- Passes a small motor's torque to a flywheel's spindle below it, and nothing else: no side load and no end load.
- The spindle has a hexagon socket, 4 mm across flats and 7.5 mm deep, in plated steel.
- The motor's shaft is round, 2 mm, lightly knurled, and reaches 6.8 mm below the spindle's top face.
- The two axes may be 0.1 mm apart, and the spindle can rise by 0.4 mm.
- Torque is up to 3.3 mN m, speed up to 6,000 rpm.
- At assembly the spindle is held up at the top of its rise, and the motor comes down blind, its shaft at any angle.
- 200,000 a year.

Two axes that never quite agree call for a loose joint on one side and a tight one on the other. This is a hexagon 3.8 mm across flats, so it floats by 0.1 mm on each side of the socket. Its flats taper by 0.6 degrees from the middle to both ends, which lets it tilt a little. Its corners measure 4.4 mm, so it cannot turn in the 4 mm socket.

The bore is 1.95 mm and grips the knurled 2 mm shaft. Each end opens into a funnel 2.65 mm wide. The piece can therefore lie in the socket beforehand, and the shaft finds its way in at any angle. It is 4.8 mm long. Pressed on until it stands 0.3 mm below the shaft's end, it keeps 0.4 mm clear of the socket's floor: just the spindle's rise, with nothing to spare. The raised spindle sets this gap: the piece stands on the socket's floor during the press, and the floor drops away from it afterwards. Pressed with the spindle down, it would end 0.7 mm below the shaft's end, still on the floor, and a rising spindle would push on the motor.

I injection mould it in acetal, which slides on plated steel without oil. At stall its corners press on the socket's flats 0.9 mm from their middles, with 3.3/0.9 = 3.7 N in all.

CAD program (FreeCAD, mm):

```python
"""Coupling; z = 0 is its middle, 4.7 mm below the spindle's top face when the spindle is down."""

import math

import FreeCAD as App
import Part
from FreeCAD import Vector

draft = 0.6
play = 0.1  # on each side of a moulded fit
grip = 0.05
shaft_d = 2
socket_af, coupling_l = 4, 4.8  # hexagon socket as in ISO 4762, and the coupling that floats in it


def turned(*points):
    """The solid of a half section (r, z), turned about z."""
    wire = Part.makePolygon([Vector(r, 0, z) for r, z in points + points[:1]])
    return Part.Face(wire).revolve(Vector(0, 0, 0), Vector(0, 0, 1), 360)


def hexagon(apothem, z):
    """A hexagon's outline at height z, with a corner on +x."""
    radius = apothem / math.cos(math.radians(30))
    corners = [
        Vector(radius * math.cos(math.radians(a)), radius * math.sin(math.radians(a)), z)
        for a in range(0, 360, 60)
    ]
    return Part.makePolygon(corners + corners[:1])


# A crowned hexagon that floats in the spindle's socket, so that the motor gives torque only and bears no side or end load
# It is laid in the socket first, its gated end up, and the motor's round, knurled shaft is pressed into its funnel at any angle
half, across, r = coupling_l / 2, socket_af / 2 - play, (shaft_d - grip) / 2
across_end = across - half * math.tan(math.radians(draft))
coupling = Part.makeLoft(
    [hexagon(across_end, -half), hexagon(across, 0), hexagon(across_end, half)], True, True
)
end = [(r, half - 0.6), (r + 0.35, half), (across - play, half), (across + 0.5, half - 1.2)]
coupling = coupling.common(turned(*end, *[(x, -z) for x, z in end[::-1]]))

result = coupling
Part.show(result)
```
